- This wall closes the front of a guided cart's drive bay and carries the nose equipment.
- Datum: centre plane, the wall's front face, and the floor.
- It joins two side walls 542 mm apart, from z 25 up to a console whose underside is at z 295.
- Console: two M4 screws from above at x ±200, 27 mm behind the front face.
- Scanner mast: four M4 screws at x ±24 and ±48, z 247. The mast's foot bears down to z 235. Moment 4 N·m at rest; allow three times that for floor joints.
- Tag reader behind the wall: M5 screws at x ±25, z 60.
- Distribution box in front: M3 screws at x 79 and 251, z 221.
- Leads: grommets for 25 mm holes at (-170, 236) and (0, 215), and for a 32 mm hole at (170, 256).
- 150 a year.

Much of the nose equipment hangs on this wall, and most of its screws can be reached from the front only. The threads therefore belong in the wall itself. I choose 4 mm S235, which gives an M4 thread more than five turns.

The mast decides whether that is enough. Three times 4 N·m on the 12 mm between the foot's lower edge and the screw row pulls 1,000 N, or 250 N a screw, which is modest for M4 in steel.

One bend at the top makes a flange that reaches back to 45 mm. It takes the console's screws and stiffens the long upper edge. It points backward because the space in front belongs to the scanner and its leads.

The sheet is laser-cut with its holes, bent, tapped and welded to both sides. Threads are masked before powder coating. The tag reader's holes are plain, as its threads are in its own case.

The model, in OpenSCAD:

```openscad
// Front bulkhead.

$fn = 96;

HALF = 275;  // half width
WALL = 4;  // thickness of this wall and of the sides
INNER = HALF - WALL;
BOTTOM = 25;
NOSE = 165;  // from the cart's nose to this wall's front face; the y values of flange and console screws count from the nose
NOSE_WAYS = [[-170, 236], [0, 215]];
BOX_WAY = [170, 256];
BOX_HOLE = 32;
SMALL_WAY = 25;
FRONT_FLANGE_Y = 210;
CONSOLE_T = 2;
CONSOLE_TOP = 297;
CONSOLE_SCREWS = [[-200, 192], [200, 192]];
MAST_SCREWS = [for (x = [-48, -24, 24, 48]) [x, 247]];
TAG_SCREWS = [[-25, 60], [25, 60]];
NOSE_BOX = [165, 221];
NOSE_BOX_EARS = 172;
CLEAR_5 = 5.5;
SIDES = [-1, 1];

top = CONSOLE_TOP - CONSOLE_T;
eps = 0.01;

function arc(centre, r, from, to, steps = $fn / 4) =
    [for (i = [0 : steps])
        let (a = from + (to - from) * i / steps)
        centre + r * [cos(a), sin(a)]];

// The section of the bent sheet, y to the right and z up.
module section() {
    bend = [2 * WALL, top - 2 * WALL];
    flange = FRONT_FLANGE_Y - NOSE;
    polygon(concat(
        [[flange, top]],
        arc(bend, 2 * WALL, 90, 180),
        [[0, BOTTOM], [WALL, BOTTOM]],
        arc(bend, WALL, 180, 90),
        [[flange, top - WALL]]
    ));
}

// Holes through the upright wall, at [x, z].
module wall_holes(d, points) {
    for (p = points)
        translate([p[0], -eps, p[1]])
            rotate([-90, 0, 0])
                cylinder(d = d, h = WALL + 2 * eps);
}

// Holes through the top flange, at [x, y from the nose].
module flange_holes(d, points) {
    for (p = points)
        translate([p[0], p[1] - NOSE, top - WALL - eps])
            cylinder(d = d, h = WALL + 2 * eps);
}

difference() {
    rotate([90, 0, 90])
        linear_extrude(height = 2 * INNER, center = true)
            section();
    wall_holes(SMALL_WAY, NOSE_WAYS);
    wall_holes(BOX_HOLE, [BOX_WAY]);
    wall_holes(4, MAST_SCREWS);
    wall_holes(CLEAR_5, TAG_SCREWS);
    wall_holes(3, [for (s = SIDES) [NOSE_BOX[0] + s * NOSE_BOX_EARS / 2, NOSE_BOX[1]]]);
    flange_holes(4, CONSOLE_SCREWS);
}
```
